- Carries a 2 W radio module on top of a running blower, and cools it with the air that the blower draws in.
- Datum: the blower's centre and its top face, in mm.
- Blower: 25 by 25, with a round intake 16 across in its top and an 8 mm hub in the middle. The intake must not be choked.
- Two M2 screws with heads 3.8 across and 2 high pass down at (10, 10) and (-10, -10). They hold sink and blower together.
- Radio: 20 by 22, 3.8 high, taped flat on top. It partly covers the screws.
- The roof is 9.5 above the datum.
- 150 a year.

The piece has to be a lid that breathes: it lies right on the intake, yet must let the air in. Four slots each way, crossing over the intake, do both jobs.

The slots are 2.4 mm wide and 4.3 deep and open on all four sides. Their 16 ends give 165 mm², against 151 mm² of free intake round the hub. The pins and ribs between the slots cover some 18 mm² of that intake, so 132 mm² stay open, an eighth less than on the bare blower; that is the narrowest place. The slots also give about 15 cm² of cooled surface. At an assumed 50 W/m²K, 2 W raises it some 26 K, still to be tested.

The block is 26 mm square and 5.2 high. With the radio and a tape no thicker than 0.15 that makes 9.15 under a 9.5 mm roof. A roof of sintered nylon can lie 0.3 low, which leaves 0.05, so the block's height is held to +0/-0.1. Under such a roof a block 5.5 high would let the radio foul by 0.25. Above the slots lies 0.9 mm of metal, to spread the heat.

The screws pass through the solid corners, in counterbores 2.2 deep, so their heads lie 0.2 below the radio's face. It is milled from 6061-T6, from two sides.

The part in CadQuery (millimetres):

```python
"""Radio sink."""

import cadquery as cq

FIN_T = 1
FIN_PITCH = 3.4
BLOWER_Y = -13
BLOWER_HOLES = 20
RADIO_SINK, RADIO_SLOTS, RADIO_SLOT_DEPTH, RADIO_SCREW_Z = (26, 5.2), 4, 4.3, 3  # it lies on the blower, which draws its air through the crossed slots; its height, +0/-0.1, leaves room for the radio's tape and a low roof
SIDES = (1, -1)

BLOWER_SCREWS = [(side * BLOWER_HOLES / 2, BLOWER_Y + side * BLOWER_HOLES / 2) for side in SIDES]
RADIO_SCREWS = [(x, y - BLOWER_Y) for x, y in BLOWER_SCREWS]

size, height = RADIO_SINK
slots = (
    cq.Workplane("XY")
    .rarray(FIN_PITCH, 1, RADIO_SLOTS, 1)
    .rect(FIN_PITCH - FIN_T, 2 * size)
    .extrude(RADIO_SLOT_DEPTH)
)

result = (
    cq.Workplane("XY")
    .box(size, size, height, centered=(True, True, False))
    .edges("|Z")
    .fillet(2)
    .cut(slots)
    .cut(slots.rotate((0, 0, 0), (0, 0, 1), 90))
    .faces(">Z")
    .workplane(origin=(0, 0, height))
    .pushPoints(RADIO_SCREWS)
    .cboreHole(2.4, 4.2, height - RADIO_SCREW_Z)
)
```
